This is the turning plate our customers bolt their tools to. Heights are above the unit's base; the arm's direction is 0 degrees.

- Tooling: 65 h8 rim; 32 H8 recess, 4.5 deep; eight M6 on a 48 mm circle, the first at 0; a 4 mm pin 23 to 25 mm out, at 202.5; 8 mm clear centre.
- Bearing inner ring: 30 mm bore, top at 42.5. Clamp it downward; touch nothing beyond 35 mm diameter.
- Shaft: top at 40.2, six M5 threads on a 20 mm circle from 30 degrees; a 3 mm pin 12 mm out at 0, 3.5 mm proud.
- Fixed retainer: 40 mm bore, top at 46.5.
- Stop arm: 23 mm wide, foot 29 mm out, two M5 screws at ±7.25 mm, height 51. A second place at 270.

Loads: 398 N down, 6.4 N m tilt, 390 N sideways on the arm at 55 mm. Top at most 65. 3,000 a year.

Rim, recess and hub must run true to each other, so the table is turned, then milled for holes and seats. 6061-T6 keeps the turning weight low; anodising protects the faces that tools rub on.

The plate is 10 mm thick, all of it thread for the M6 tool screws. It runs 0.5 mm above the retainer, which puts the tool face at 57. The threads go right through, so a tool screw may reach in 10 mm at most: past 10.5 mm it jams on the retainer.

Below, a hub enters the top 2 mm of the bearing ring and centres the table. A 34 mm shoulder clamps the ring, and the hub ends 0.3 mm above the shaft so that the shoulder always bears first. A 39 mm collar fills the retainer's bore with 0.5 mm to spare.

A well 10 mm deep sinks the six M5 heads 0.5 mm below the recess floor, clear of any spigot.

Each arm seat is a slot 23.2 mm wide and 3.5 mm deep at its middle. The round rim leaves its walls only 1.4 mm deep; they help the screws against the sideways blow. The arm's threads pass either side of a tool hole with 1.75 mm between them.

The model, in FreeCAD:

```python
"""Table. On its axis at its working height; the arm's seat lies toward +x."""

import math
import FreeCAD as App
import Part
from FreeCAD import Vector

EDGE = 0.5  # chamfer on the collar's lower edge
SLOT_W, SLOT_TRAVEL, SLOT_DEPTH = 4, 2, 4.5  # H9 slots for a 4 mm locating pin
M5 = (5, 0.8, 4.2)
M6 = (6, 1, 5)
CLEAR = {M5: 5.5}
DRILL_POINT = 140
MOUTH = 0.3  # countersink beyond a thread or a fitted hole
LEAD = 0.3  # lead-in on small shafts and rings
MAIN_D = 30
MAIN_B = 9
MAIN_Z = 33.5
MAIN_TOP = MAIN_Z + MAIN_B
MAIN_SHOULDER_D = 34
MAIN_RELIEF = 0.5
CLAMP_GAP = 0.3  # stays open between shaft and hub, so that the screws clamp the bearing's inner ring, which may be 0.12 narrow
HOLLOW_D = 9
PINION_TOP = 40.2
HUB_SCREW_R = 10
HUB_SCREWS = 6
PIN_D = 3
PIN_R = 12
PIN_PROUD = 3.5
PIN_FREE_D = PIN_D + 0.02
PIN_DRILL, PIN_DRILLED = 2.8, 0.6
RING_BORE = 40
TABLE_D, TABLE_T, TABLE_TOP = 65, 10, 57  # h8 rim
TABLE_Z = TABLE_TOP - TABLE_T
TABLE_EDGE = 1  # chamfer on rim and recess
HUB_D, HUB_Z = MAIN_D - 0.01, PINION_TOP + CLAMP_GAP  # g6 in the main bearing
COLLAR_D, COLLAR_Z = RING_BORE - 1, MAIN_TOP + MAIN_RELIEF  # runs close in the retainer
RECESS_D, RECESS_DEPTH = 32, 4.5  # H8 centring recess
WELL_D, WELL_DEPTH = 29.5, 10
TOOL_R, TOOL_HOLES = 24, 8  # M6 tool pattern
TABLE_SLOT_R, TABLE_SLOT_ANGLE = 23, 202.5
SEAT_R, SEAT_W, SEAT_THREAD = 29, 23.2, 10.3
SEAT_ANGLES = (0, 270)  # the second seat takes the other arm of the 90 degree version
ARM_SCREW_Y = 7.25
ARM_SCREW_Z = 51


def polar(radius, angle):
    return radius * math.cos(math.radians(angle)), radius * math.sin(math.radians(angle))


def ring_of(radius, count, start=0):
    return [polar(radius, start + 360 * k / count) for k in range(count)]


HUB_HOLES = ring_of(HUB_SCREW_R, HUB_SCREWS, 30)


def turned(profile):
    """A solid of revolution from (radius, height) corners."""
    points = [Vector(r, 0, h) for r, h in profile]
    face = Part.Face(Part.makePolygon(points + points[:1]))
    return face.revolve(Vector(0, 0, 0), Vector(0, 0, 1), 360)


def point_length(d):
    return d / 2 / math.tan(math.radians(DRILL_POINT / 2))


def drilled_depth(thread, depth):
    """The tap drill goes a pitch and a half beyond the thread."""
    return round(depth + 1.5 * thread[1] + 0.05, 1)


def tapped(thread, depth):
    """A blind tapped hole, countersunk, from z = 0 downward."""
    r, core = thread[0] / 2, thread[2] / 2
    drilled = drilled_depth(thread, depth)
    return turned([(0, 0), (r + MOUTH, 0), (r, -MOUTH), (r, -depth), (core, -depth), (core, -drilled), (0, -drilled - point_length(2 * core))])


def bored(d, depth):
    """A flat-bottomed or through hole with a lead-in, from z = 0 downward."""
    return turned([(0, 0), (d / 2 + MOUTH, 0), (d / 2, -MOUTH), (d / 2, -depth), (0, -depth)])


def pin_hole(d, depth):
    """A reamed blind hole for the pin, ending in the drill's point."""
    r, core, drilled = d / 2, PIN_DRILL / 2, depth + PIN_DRILLED
    return turned([(0, 0), (r + MOUTH, 0), (r, -MOUTH), (r, -depth), (core, -depth), (core, -drilled), (0, -drilled - point_length(PIN_DRILL))])


def locating_slot(radius, angle):
    w, end = SLOT_W / 2, radius + SLOT_TRAVEL
    outline = Part.Wire([
        Part.LineSegment(Vector(radius, -w, 0), Vector(end, -w, 0)).toShape(),
        Part.Arc(Vector(end, -w, 0), Vector(end + w, 0, 0), Vector(end, w, 0)).toShape(),
        Part.LineSegment(Vector(end, w, 0), Vector(radius, w, 0)).toShape(),
        Part.Arc(Vector(radius, w, 0), Vector(radius - w, 0, 0), Vector(radius, -w, 0)).toShape()])
    return Part.Face(outline).rotated(Vector(0, 0, 0), Vector(0, 0, 1), angle)


def seat_plane(angle):
    """The floor of an arm seat on the table, at the height of its screws, z outward."""
    turn = App.Rotation(Vector(*polar(1, angle + 90), 0), Vector(0, 0, 1), Vector(*polar(1, angle), 0), "ZXY")
    return App.Placement(Vector(*polar(SEAT_R, angle), ARM_SCREW_Z), turn)


r, step_z, well_z = TABLE_D / 2, TABLE_TOP - RECESS_DEPTH, TABLE_TOP - WELL_DEPTH
table = turned([
    (HOLLOW_D / 2 + MOUTH, HUB_Z), (HUB_D / 2 - LEAD, HUB_Z), (HUB_D / 2, HUB_Z + LEAD), (HUB_D / 2, MAIN_TOP),
    (MAIN_SHOULDER_D / 2, MAIN_TOP), (MAIN_SHOULDER_D / 2, COLLAR_Z), (COLLAR_D / 2 - EDGE, COLLAR_Z), (COLLAR_D / 2, COLLAR_Z + EDGE),
    (COLLAR_D / 2, TABLE_Z), (r - MOUTH, TABLE_Z), (r, TABLE_Z + MOUTH), (r, TABLE_TOP - TABLE_EDGE), (r - TABLE_EDGE, TABLE_TOP),
    (RECESS_D / 2 + TABLE_EDGE, TABLE_TOP), (RECESS_D / 2, TABLE_TOP - TABLE_EDGE),
    (RECESS_D / 2, step_z), (WELL_D / 2, step_z), (WELL_D / 2, well_z), (HOLLOW_D / 2 + MOUTH, well_z),
    (HOLLOW_D / 2, well_z - MOUTH), (HOLLOW_D / 2, HUB_Z + MOUTH)])

for x, y in ring_of(TOOL_R, TOOL_HOLES):
    table = table.cut(bored(M6[0], TABLE_T).translated(Vector(x, y, TABLE_TOP)))
for x, y in HUB_HOLES:
    table = table.cut(Part.makeCylinder(CLEAR[M5] / 2, TABLE_TOP - HUB_Z, Vector(x, y, HUB_Z)))

pin = pin_hole(PIN_FREE_D, PIN_PROUD).rotated(Vector(0, 0, 0), Vector(1, 0, 0), 180)
table = table.cut(pin.translated(Vector(PIN_R, 0, HUB_Z)))

slot = locating_slot(TABLE_SLOT_R, TABLE_SLOT_ANGLE).translated(Vector(0, 0, TABLE_TOP))
table = table.cut(slot.extrude(Vector(0, 0, -SLOT_DEPTH)))

for a in SEAT_ANGLES:
    seat = seat_plane(a).toMatrix()
    room = Part.makeBox(SEAT_W, 2 * TABLE_T, r - SEAT_R + 1, Vector(-SEAT_W / 2, -TABLE_T, 0))
    table = table.cut(room.transformed(seat))
    for x in (-ARM_SCREW_Y, ARM_SCREW_Y):
        table = table.cut(tapped(M5, SEAT_THREAD).translated(Vector(x, 0, 0)).transformed(seat))

result = table.removeSplitter()
Part.show(result)
```
